- Screwed to the front of a Ø60 compass case, it guides a focusing slide and holds a thumb ring.
- Heights from the base, distances from the case's axis.
- Fixings: M2 threads at heights 17.2 and 9.6; the lower has a Ø3 spigot 0.5 mm proud of the wall.
- Slide: two upright Ø2.36 pins, 10 mm apart, 33.3 out, with Ø3.16 feet from height 7 to 9.4, turned down to Ø2.92 from 8.8 up. Travel is 4 mm up. Its 16 mm wide head rests at height 23, where the lid's rim also lands.
- Brake spring: a tee 0.6 mm thick, lying 34.2 out. Arms 15.2 × 2.3, top at 21.6; stem 4.4 wide, down to 7.6.
- Thumb ring: Ø3 wire, its straight part 31.5 out at height 4.6, braked by a 1 mm rubber pad. It must stop about 37° above level.
- Loads: 100 N outward on the ring; 30 N on the slide, 21.5 mm from its pins.
- 3,000 a year.

All these guides must agree with one another, so I mill them into one piece of free-cutting brass bar. Its back is hollowed to the case.

The pins run in reamed Ø2.4 bores. From below, Ø3.2 pockets guide their feet too, so each pin is held at two heights. The pockets end at 13.4, which stops the feet after 4 mm. Cheeks 16 mm wide stand 1.5 mm forward and leave 2 mm of brass in front of the pockets.

A tee-shaped slot takes the spring. Its cross groove bares the pins by 0.3 mm, and the upper screw's head is sunk beneath the stem. Only 1.2 mm is left between slot and pocket, the thinnest web here.

Below, a lug 6.6 mm wide holds the ring in a groove that the case wall closes. Its front wall is 1.6 mm thick and sees about 55 MPa at 100 N. The groove is 0.8 mm deeper than the wire, so the pad is squeezed by 0.2 mm. The block's underside, at 7.8, stops the ring.

CAD program (OpenSCAD, mm):

```openscad
// Slide block. It lies as on the case: the compass's axis is z, the floor z = 0.

$fn = 96;
eps = 0.01;

CASE_D = 60;
M2_CLEAR = 2.2;
FIX_Z = 17.2;
CASE_R = CASE_D / 2;
SOLDER_GAP = 0.05;
HINGE_Z = 23;
BUSH_D = 3;
HEAD_W = 16;
FOCUS = 4;
// the pins stand 1.5 d inside the edges of block and head
SLIDE_X = 5;
SLIDE_Y = -33.3;
SLIDE_BORE = 2.4;
SLIDE_PLAY = 0.04;
// their feet guide too, and stop the slide
FOOT_GUIDE = 3.2;
SLIDE_FOOT_Z = 7;
SLIDE_FOOT_H = 2.4;
REAM_SHORT = 0.5;
BLOCK_W = 19.2;
BLOCK_T = 5.4;
BAR_Z = 7.8;  // its underside stops the thumb ring
CHEEK_T = 1.5;  // under the head, the block stands forward round the pins
// carries the thumb ring
LUG_W = 6.6;
LUG_H = 5.6;
BLOCK_FOOT = 1.8;
PAD_GAP = 0.8;
PLATE_W = 4.4;
PLATE_BITE = 0.3;
PLATE_ROOM = 0.15;
PLATE_FOOT = 7.6;
PLATE_TOP = 21.6;
ARM_H = 2.3;
LOWER_SCREW_Z = 9.6;
// recesses for the upper screw's head and the nut's spigot
SINK_D = 4.2;
SINK = 1.4;
NUT_SINK = 0.8;
BLOCK_TOP = HINGE_Z;
SLIDE_D = SLIDE_BORE - SLIDE_PLAY;
SLIDE_STOP = SLIDE_FOOT_Z + SLIDE_FOOT_H + FOCUS;
PLATE_Y = SLIDE_Y - SLIDE_D / 2 + PLATE_BITE;
LOOP_WIRE = 3;
LOOP_Y = -CASE_R - LOOP_WIRE / 2;
LOOP_Z = BLOCK_FOOT + LUG_H / 2;
PAD_Y = LOOP_Y - LOOP_WIRE / 2 - PAD_GAP;

BUSH_HOLE = BUSH_D + 2 * SOLDER_GAP;
SLIDE_HOLES = [[-SLIDE_X, SLIDE_Y], [SLIDE_X, SLIDE_Y]];

module block() {
    translate([-BLOCK_W / 2, -CASE_R - BLOCK_T, BAR_Z])
        cube([BLOCK_W, BLOCK_T + 2, BLOCK_TOP - BAR_Z]);
}

module lug() {
    translate([-LUG_W / 2, -CASE_R - BLOCK_T, BLOCK_FOOT])
        cube([LUG_W, BLOCK_T + 2, BAR_Z - BLOCK_FOOT + eps]);
}

module cheek() {
    translate([-HEAD_W / 2, -CASE_R - BLOCK_T - CHEEK_T, BAR_Z])
        cube([HEAD_W, CHEEK_T + eps, BLOCK_TOP - BAR_Z]);
}

module case() {
    translate([0, 0, -eps])
        cylinder(r = CASE_R, h = BLOCK_TOP + 2 * eps, $fn = 360);
}

module slide_holes() {
    for (p = SLIDE_HOLES, bore = [
        [SLIDE_BORE, BLOCK_TOP + eps],
        [FOOT_GUIDE - 0.2, SLIDE_STOP],
        [FOOT_GUIDE, SLIDE_STOP - REAM_SHORT]
    ])
        translate(p) cylinder(d = bore[0], h = bore[1]);
}

// room for the friction plate; its cross groove bares the pins
groove_h = ARM_H + 2 * PLATE_ROOM;
room_h = PLATE_TOP - PLATE_FOOT + 2 * PLATE_ROOM;

module cross_groove() {
    translate([0, PLATE_Y, PLATE_TOP + PLATE_ROOM - groove_h / 2])
        rotate([90, 0, 0])
            linear_extrude(BLOCK_T)
                square([BLOCK_W + 2 * eps, groove_h], center = true);
}

module plate_room() {
    translate([0, PLATE_Y, PLATE_TOP + PLATE_ROOM - room_h / 2])
        rotate([90, 0, 0])
            linear_extrude(BLOCK_T)
                offset(r = 1.3) offset(delta = -1.3)
                    square([PLATE_W + 2 * PLATE_ROOM, room_h], center = true);
}

module loop_slot() {
    translate([-LUG_W / 2 - eps, PAD_Y, LOOP_Z - (LOOP_WIRE + 0.1) / 2])
        cube([LUG_W + 2 * eps, 2 * LOOP_WIRE, LOOP_WIRE + 0.1]);
}

module screw_holes() {
    for (z = [FIX_Z, LOWER_SCREW_Z])
        translate([0, PLATE_Y - eps, z])
            rotate([-90, 0, 0]) cylinder(d = M2_CLEAR, h = BLOCK_T + 2);
    translate([0, PLATE_Y - eps, FIX_Z])
        rotate([-90, 0, 0]) cylinder(d = SINK_D, h = SINK + eps);
}

module nut_sink() {
    translate([0, -CASE_R, LOWER_SCREW_Z])
        rotate([90, 0, 0])
            cylinder(d = BUSH_HOLE, h = 2 * NUT_SINK, center = true);
}

difference() {
    union() {
        block();
        lug();
        cheek();
    }
    case();
    slide_holes();
    cross_groove();
    plate_room();
    loop_slot();
    screw_holes();
    nut_sink();
}
```
